The foam air filter of a 35 cm³ two-stroke, running at up to 12,000 rpm on a drone, needs something inside it that keeps it open and fixes it to the carburettor. The carburettor's face has a 16 mm throat and two M5 cap screws, 15.5 mm either side of its centre, with heads 8.5 mm across that are reached through the filter's far end. The foam sleeve has a 45 mm bore and is 74 mm long, a screw-in lid with an M42 × 1.5 thread, 10 mm long, closes the end, and fuel mist and vibration are constant; 40 a year.

A threaded end, a flat clamping floor and steady vibration point to metal. The cage is turned from 6061 bar, drilled in a jig and anodised.

Outside it measures 46 mm, so the 45 mm foam is stretched on and stays put. The screw heads reach 39.5 mm across, and the 40.4 mm bore just lets them and their key down to the floor. That floor is 4 mm thick and is clamped by the same two screws that hold the carburettor. The wall is 2.8 mm, and 2 mm behind the lid's thread, which runs 12 mm deep.

Twelve 15 mm holes in two rows open 2,120 mm², ten times the throat's 201 mm². At 12,000 rpm the engine draws about 7 litres a second, so air crosses the cage at under 4 m/s. The rows are 21 mm apart, which leaves 6 mm of metal between them and keeps them clear of floor and thread.

The model, in OpenSCAD:

```openscad
// Filter core. The cage inside the foam; z = 0 on the carburettor, whose two screws clamp its floor.

$fn = 180;

CLEAR_5 = 5.5;
PORT_SCREW = 15.5;
CORE_D = 46;
CORE_L = 66;
CORE_FLOOR = 4;
VENTURI_D = 16;
CORE_HOLE = 15;
CORE_HOLE_ROWS = [17, 38];
CORE_HOLE_ANGLES = [0:60:300];
LID_THREAD = 42;
LID_SPIGOT = 10;
CORE_BORE = LID_THREAD - 1.6;
eps = 0.01;

module core() {
    difference() {
        cylinder(d = CORE_D, h = CORE_L);
        translate([0, 0, CORE_FLOOR])
            cylinder(d = CORE_BORE, h = CORE_L);
        translate([0, 0, CORE_L - LID_SPIGOT - 2])
            cylinder(d = LID_THREAD, h = LID_SPIGOT + 2 + eps);
        translate([0, 0, -eps])
            cylinder(d = VENTURI_D, h = CORE_L);
        for (y = [PORT_SCREW, -PORT_SCREW])
            translate([0, y, -eps])
                cylinder(d = CLEAR_5, h = CORE_FLOOR + 2 * eps);
        for (z = CORE_HOLE_ROWS, a = CORE_HOLE_ANGLES)
            translate([0, 0, z])
                rotate([0, 90, a])
                    cylinder(d = CORE_HOLE, h = CORE_D);
    }
}

core();
```
